- Closes the rear end of a drone's hollow tail boom against dirt and grass.
- The boom ends in a flat face, a rectangle with well-rounded corners, 50 mm wide and 43 mm high.
- From that face a lip stands out 3 mm; it follows the outline 4.2 mm inside it.
- Nothing else touches the cap. Three stiffening tubes in the boom stop at least 13 mm short of the face.
- It bears only air and handling, outdoors, from -10 °C to 70 °C in the sun.
- It is never removed in service.
- Ten are needed a year.

Nothing loads this cap, so it should be light and find its own place. It is sintered in PA12, like a shallow cup 9 mm long with a wall of 0.8 mm.

The open end has a flat ring, 0.9 mm thick and 4 mm wide, which gives the glue a face to sit on. The ring's inner edge slips over the boom's lip with 0.2 mm of play, so the two outlines line up without a jig. The same large opening lets the loose powder out.

The outline shrinks from 50 x 43 mm to 46 x 37 mm at the closed end, which continues the boom's taper and rounds off its tail.

The model, in CadQuery:

```python
"""Tail cap, where it sits on the drone: x runs to the left from the middle, y aft and z up. The boom's end face lies at y = 988, the cap's closed end at y = 997."""

import math
from functools import cache
from itertools import pairwise
import cadquery as cq

WALL = 0.8                     # fuselage
RIB = 0.9
POD_ROWS = ((-323, 30, 24, -36, -6, 2, 2), (-270, 47, 30, -62, -9, 2.1, 2.1), (-214, 60, 32, -83, -13, 2.3, 2.3), (-130, 64, 34, -93, -21, 3.2, 3.4),
            (-45, 66, 36, -96, -28, 4, 4.6), (97, 66, 36, -97, -30, 4.3, 4.8), (221, 61, 36, -95, -29, 4.3, 4.8), (250, 58, 36, -93, -28, 4.3, 4.8),
            (298, 51, 35, -88, -26, 4.2, 4.6), (340, 45, 35, -72, -18, 4.3, 4.4), (430, 32, 35, -33, 1, 4, 4), (467, 28, 34, -20, 7, 4, 4),
            (551, 27, 33, -21, 6, 4, 4), (745, 26, 32, -22, 5, 4, 4), (945, 25, 31, -21, 5, 4, 4), (988, 25, 30, -13, 8, 4, 4), (997, 23, 28, -9, 9, 4, 4))
POD_SEAMS = (-323, -214, -17, 97, 221, 298, 467, 503, 551, 745, 988, 997)
FLANGE = 4


@cache
def pod_row(y):
    """The fuselage's sizes at y, on curves that pass through its rows and never overshoot them."""
    rates = [[(v - u) / (b[0] - a[0]) for u, v in zip(a[1:], b[1:])] for a, b in pairwise(POD_ROWS)]
    slopes = [rates[0], *([2 * p * q / (p + q) if p * q > 0 else 0 for p, q in zip(a, b)] for a, b in pairwise(rates)), rates[-1]]
    k = min(max(sum(row[0] <= y for row in POD_ROWS) - 1, 0), len(rates) - 1)
    step = POD_ROWS[k + 1][0] - POD_ROWS[k][0]
    t = (y - POD_ROWS[k][0]) / step
    return [(1 + 2 * t) * (1 - t) ** 2 * a + t * (1 - t) ** 2 * step * p + t * t * (3 - 2 * t) * b + t * t * (t - 1) * step * q
            for a, b, p, q in zip(POD_ROWS[k][1:], POD_ROWS[k + 1][1:], slopes[k], slopes[k + 1])]


def pod_point(y, angle, inset=0.0):
    """A point of the skin at an angle from the left widest line, or inset inside it."""
    def on_skin(y, angle):
        half, top, bottom, mid, above, below = pod_row(y)
        c, s = math.cos(angle), math.sin(angle)
        high, power = (top - mid, above) if s >= 0 else (mid - bottom, below)
        reach = (abs(c) ** power + abs(s) ** power) ** (-1 / power)
        return cq.Vector(half * reach * c, 0, mid + high * reach * s)

    along = (on_skin(y, angle + 0.001) - on_skin(y, angle - 0.001)).normalized()
    out = cq.Vector(along.z, 0, -along.x)
    lean = (on_skin(y + 0.5, angle) - on_skin(y - 0.5, angle)).dot(out) if inset < FLANGE / 2 + 0.5 else 0
    return on_skin(y, angle) + cq.Vector(0, y, 0) - out * (inset * math.hypot(1, lean))


def pod_section(y, inset=0.0):
    halves = []
    for start, way in ((0, 1), (math.pi, -1)):
        points = [pod_point(y, start + k * math.pi / 16, inset) for k in range(17)]
        pull = way * (points[1] - points[0]).Length
        ends = [cq.Vector(0, 0, pull), cq.Vector(0, 0, -pull)]
        halves.append(cq.Edge.makeSpline(points, tangents=ends, parameters=list(range(17)), scale=False))
    return cq.Wire.assembleEdges(halves)


def skin(ys, inset=0.0):
    count = max(round((ys[1] - ys[0]) / 22), 2)
    sections = [pod_section(ys[0] + (ys[1] - ys[0]) * k / count, inset) for k in range(count + 1)]
    return cq.Workplane(obj=cq.Solid.makeLoft(sections))


def slab(y0, y1):
    return cq.Workplane("XZ", origin=(0, y0, 0)).rect(200, 300).extrude(y0 - y1)


def opening(y, inset, depth):
    return cq.Workplane("XZ").newObject([pod_section(y, inset)]).toPending().extrude(-depth)


POD_SPANS = list(pairwise(POD_SEAMS))

ys = POD_SPANS[10]
result = (
    skin(ys)
    .cut(skin(ys, WALL).intersect(slab(ys[0] + RIB, ys[1] - RIB)))
    .cut(opening(ys[0], FLANGE, RIB))
)
```
